- Cross-piece of a lift that carries a floor robot's squeegee.
- Datum: midway between two vertical guide rods, at the level of their feet. x across, y rearward.
- Rods: 15 mm feet at x ±100, standing on the part, with M5 threads open downward.
- Above: a lifting link with M4 holes at x ±29. A screw on the centre line, head 7 mm, and its 9 mm washer must go in from below.
- Below: a bearing block, 72 x 25 mm in plan, with M4 screws coming up at x ±29.
- A rocking flange below, 114 mm wide, lies at y 13 to 16. Its corners must meet the part's underside as the stop of the roll.
- Load: springs push each rod down with up to 33 N; the block or the link holds against them at x ±29.
- Wet, with detergent. 2,000 a year.

All the neighbours meet on one level, so a flat plate does the job and needs no bend. It is 226 mm long, which puts 13 mm of metal beyond each rod's centre. In front it also ends 13 mm from the rods' line. Behind it runs to 16 mm, so that it covers the full thickness of the rocking flange and gives its corners a flat stop.

At 3 mm thick, the weakest section is at the middle hole: 33 N x 71 mm = 2.3 N m over 28.5 mm³, about 82 MPa. Stainless 304 yields at about 210 and needs no coating that the flange would wear through.

The holes are 5.5 mm for the rods, 4.5 for the through screws and 10 in the middle for the screw head and its 9 mm washer. Laser cutting gives outline and holes in one step; tumbling takes off the burrs.

The model, in build123d:

```python
"""Lift plate. The brief's datum lies at SQUEEGEE_LIFT, (0, 166, 61); the axes run the same way."""

import math
from build123d import *

X, Y, Z = Vector(1, 0, 0), Vector(0, 1, 0), Vector(0, 0, 1)
SIDES = (1, -1)  # left, right
PLATE = 3
CLEAR = {3: 3.4, 4: 4.5, 5: 5.5, 6: 6.6, 8: 9}  # clearance holes
BRIDGE_Z = 139
ROD_X = 100
GUIDE_RISE = 78
STIRRUP_X = 29
SQUEEGEE_LIFT = Vector(0, 166, BRIDGE_Z - GUIDE_RISE)
ROCKER_Y = 179


def cut(*tools):
    add(list(tools), mode=Mode.SUBTRACT)


def outline(corners):
    """A closed wire on XY through corners (u, v), rounded corners (u, v, radius) and curves [(u, v), ...]."""
    ends = [(Vector(c[0]), Vector(c[-1])) if isinstance(c, list) else (Vector(c[:2]),) * 2 for c in corners]
    runs = []
    for k, c in enumerate(corners):
        here = ends[k][0]
        if isinstance(c, list):
            runs.append((*ends[k], Edge.make_spline([Vector(p) for p in c])))
        elif len(c) > 2 and c[2]:
            a, b = (ends[k - 1][1] - here).normalized(), (ends[(k + 1) % len(ends)][0] - here).normalized()
            half = math.acos(a.dot(b)) / 2
            p, q = here + a * (c[2] / math.tan(half)), here + b * (c[2] / math.tan(half))
            runs.append((p, q, Edge.make_three_point_arc(p, here + (a + b).normalized() * (c[2] / math.sin(half) - c[2]), q)))
        else:
            runs.append((here, here, None))
    edges = []
    for (_, end, edge), (start, _, _) in zip(runs, runs[1:] + runs[:1]):
        edges += [edge] * (edge is not None) + ([Edge.make_line(end, start)] if (start - end).length > 1e-6 else [])
    return Wire(edges)


def inset(corners, by):
    """The same corners, moved inward."""
    points = [Vector(c[:2]) for c in corners]
    turn = math.copysign(1, sum(a.cross(b).Z for a, b in zip(points, points[1:] + points[:1])))
    moved = []
    for c, before, here, after in zip(corners, points[-1:] + points, points, points[1:] + points[:1]):
        a, b = (here - before).normalized(), (after - here).normalized()
        p = here + Z.cross(a + b) * (turn * by / (1 + a.dot(b)))
        moved.append((p.X, p.Y, *(max(r - by * turn * math.copysign(1, a.cross(b).Z), 0.2) for r in c[2:] if r)))
    return moved


def rect(u0, u1, v0, v1, radius=0):
    return [(u0, v0, radius), (u1, v0, radius), (u1, v1, radius), (u0, v1, radius)]


def across(axis, at):
    """The sketch plane across an axis: (y, z) on "x", (x, z) on "y", (x, y) on "z"."""
    return {"x": Plane((at, 0, 0), Y, X), "y": Plane((0, at, 0), X, -Y), "z": Plane((0, 0, at), X, Z)}[axis]


def blend(axis, *levels):
    """A ruled loft through levels (place along the axis, corners)."""
    return Solid.make_loft([across(axis, at) * outline(corners) for at, corners in levels], ruled=True)


def prism(axis, corners, start, end, draft=0):
    """An outline extruded from start to end; with draft it narrows toward the end."""
    if draft:
        return blend(axis, (start, corners), (end, inset(corners, abs(end - start) * math.tan(math.radians(draft)))))
    return Solid.extrude(across(axis, start) * Face(outline(corners)), {"x": X, "y": Y, "z": Z}[axis] * (end - start))


def rod(at, way, d, length, draft=0):
    """A cylinder from a point; with draft it narrows toward its far end."""
    plane = Plane(origin=at, z_dir=way)
    if draft:
        return Solid.make_cone(d / 2, d / 2 - length * math.tan(math.radians(draft)), length, plane)
    return Solid.make_cylinder(d / 2, length, plane)


def holes(points, way, d, reach=PLATE + 1):
    """Through holes in a wall that lies within reach of the points."""
    cut(*(rod(Vector(p) - way * reach, way, d, 2 * reach) for p in points))


def tool_holes(lift, stirrup_hole=4):
    holes([lift + X * s * ROD_X for s in SIDES], Z, CLEAR[5])
    holes([lift + X * s * STIRRUP_X for s in SIDES], Z, stirrup_hole)
    holes([lift], Z, 10)  # for the screw on the centre line and its washer


_, y, z = SQUEEGEE_LIFT
with BuildPart() as part:
    add(prism("z", rect(-ROD_X - 13, ROD_X + 13, y - 13, ROCKER_Y + PLATE, 6), z - PLATE, z))
    tool_holes(SQUEEGEE_LIFT, CLEAR[4])

result = part.part
```
